- Holds a clock's two strike racks as they are gathered tooth by tooth, then locks the strike train.
- Datum: its pivot, x toward the gathering pallet's axis, heights from the movement plate.
- Pivot: a 2.95 mm stud, free from 2.1 to 6.6.
- Pallet axis at (35.8, 0). Its tail, radius 5.8, lies from 0.3 to 3.3 high and must be caught on the −y side, with about 0.3 N.
- Racks at 3.6 to 4.8 and 5.3 to 6.5. When locked, both offer a notch at (27.7, 4.3). Tooth roots have a 0.55 radius.
- A 3 mm round spur, up to 3.3 high, rests at (8, −8) and pushes clockwise to free everything.
- A 0.5 mm wire spring, 4 to 4.5 high, presses it home at about (−1.4, −5.3).
- Up to 96 strikes a day; 60 hooks a year.

Four contacts, not all at one height, have to move as one, so the hook is milled in one piece from 16MnCr5 and case-hardened for the rubbing at nose and finger.

The body is 1.2 mm thick and lies from 2.1 to 3.3, under both racks and level with the pallet's tail. The nose rises to 6.5, so it meets both racks. It is 0.9 mm across at the tip, to sink into roots of 0.55 radius, and thickens behind.

The finger passes round the pallet and overlaps its tail by 0.8 mm. Its face leans for 3 degrees of draw, so the train's own push bears inward, with 0.3 N × tan 3° = 0.016 N, and a jolt is less likely to free the hook. Friction is greater, at about 0.15 × 0.3 N = 0.045 N, so it is the wire spring that seats the hook.

A 3 mm wide arm meets the spur with 0.35 mm of play, so the hook can seat fully. A 2 mm lug takes the spring. The boss is bored 3 mm and leaves 0.1 mm of end play on the stud.

The model, in FreeCAD:

```python
"""Rack hook. Its nose lies in both racks, and its finger locks the pallet's tail.

Drawn about its pivot as it stands in the clock, seen from the front with x to the right: the pallet's axis
lies 110.1 degrees clockwise from x. Its back is z = 0, which is 2.1 above the movement plate.
Places in the clock, such as RACK and PUSH, are measured from the dial's centre.
"""

import FreeCAD as App
import Part
from FreeCAD import Vector
from math import acos, asin, atan2, cos, degrees, hypot, radians, sin, tan


def polar(r, angle):
    return Vector(r * cos(radians(angle)), r * sin(radians(angle)), 0)


def turned(x, y, angle):
    """The point (x, y), turned about the origin."""
    return polar(hypot(x, y), degrees(atan2(y, x)) + angle)


def bearing(a, b):
    return degrees(atan2((b - a).y, (b - a).x))


def grazing(a, b, gap):
    """The bearing of the line from a that passes b at a gap, on its left."""
    return bearing(a, b) + degrees(asin(gap / (b - a).Length))


CENTRE = Vector(0, 0, 0)
LEVER_T = 1.2
HOOK_Z = 2.1
RACK_Z = 5.3
RACK = Vector(-8.5, 28.5, 0)
PALLET_WAY = -25
STUD_D = 3
RACK_R = 45
RACK_END, NOTCH_R, NOSE_D = PALLET_WAY + 9.5, 48.6, 0.9
GATHER_R = 1.7
PALLET_TAIL = 5.8
LOCK = 0.8
DRAW = 3
PALLET = RACK + polar(RACK_R + 0.45 - GATHER_R, PALLET_WAY)
NOSE_WAY = RACK_END + 0.58
NOSE, HOOK = RACK + polar(NOTCH_R - 0.5, NOSE_WAY), RACK + turned(46.3, 28, NOSE_WAY)
LEVER_WAY, LEVER_REACH = bearing(HOOK, PALLET), (PALLET - HOOK).Length
LOCK_SLOPE = tan(atan2(PALLET_TAIL - LOCK / 2, LEVER_REACH) + radians(DRAW))  # the locking faces lean so that the train's push bears the hook inward
CAM_NOSE = 123
BOSS = 3
PUSH = turned(49, 14.5, CAM_NOSE - 90)
LUG_D = 2
HOOK_LUG = polar(5, 155)


def outline(corners, high):
    """A plate through corners (x, y), or (x, y, radius) where they are rounded."""
    points = [on_hook(*corner[:2]) for corner in corners]
    plate = Part.Face(Part.makePolygon(points + points[:1])).extrude(Vector(0, 0, high))
    for point, corner in zip(points, corners):
        if len(corner) == 3:
            place = Vector(point.x, point.y, high / 2)
            upright = min(plate.Edges, key=lambda e: (e.CenterOfMass - place).Length)
            plate = plate.makeFillet(corner[2], [upright])
    return plate


def pad(a, da, b, db, high):
    """Two circles and what lies between them."""
    way, side = bearing(a, b), degrees(acos((da - db) / 2 / (b - a).Length))
    start, end = a + polar(da / 2, way + side), a + polar(da / 2, way - side)
    across, back = b + polar(db / 2, way - side), b + polar(db / 2, way + side)
    wire = Part.Wire([
        Part.Arc(start, a + polar(da / 2, way + 180), end).toShape(),
        Part.LineSegment(end, across).toShape(),
        Part.Arc(across, b + polar(db / 2, way), back).toShape(),
        Part.LineSegment(back, start).toShape(),
    ])
    return Part.Face(wire).extrude(Vector(0, 0, high))


LEVER_TOP = 6.6


def on_hook(x, y):
    """A corner of the hook, with x toward the pallet."""
    return turned(x, y, LEVER_WAY)


g, finger = LEVER_REACH - 0.02, LOCK - PALLET_TAIL
hub = pad(CENTRE, 5, HOOK_LUG, LUG_D, RACK_Z - 0.4 - HOOK_Z)
nose = pad(NOSE - HOOK, NOSE_D, NOSE - HOOK + turned(-2.5, 0.85, NOSE_WAY), 2.2, RACK_Z + LEVER_T - HOOK_Z)
edge = [(0, 1.5), (20, 1.5, 4), (25, 6.2, 1), (28.4, 6.2, 1), (28.4, -2.5, 2), (g - 2.2, finger), (g + LOCK * LOCK_SLOPE, finger), (g - (2.8 - LOCK) * LOCK_SLOPE, finger - 2.8, 0.5), (g - 5, finger - 2.8, 4), (21, -1.5, 8), (0, -1.5)]
arm = pad(CENTRE, BOSS, polar(12, grazing(HOOK, PUSH, -BOSS - 0.35)), BOSS, LEVER_T)

result = (
    outline(edge, LEVER_T)
    .multiFuse([arm, hub, Part.makeCylinder(4.8 / 2, LEVER_TOP - 0.1 - HOOK_Z), nose])
    .cut(Part.makeCylinder(STUD_D / 2, LEVER_TOP))
    .removeSplitter()
)
Part.show(result)
```
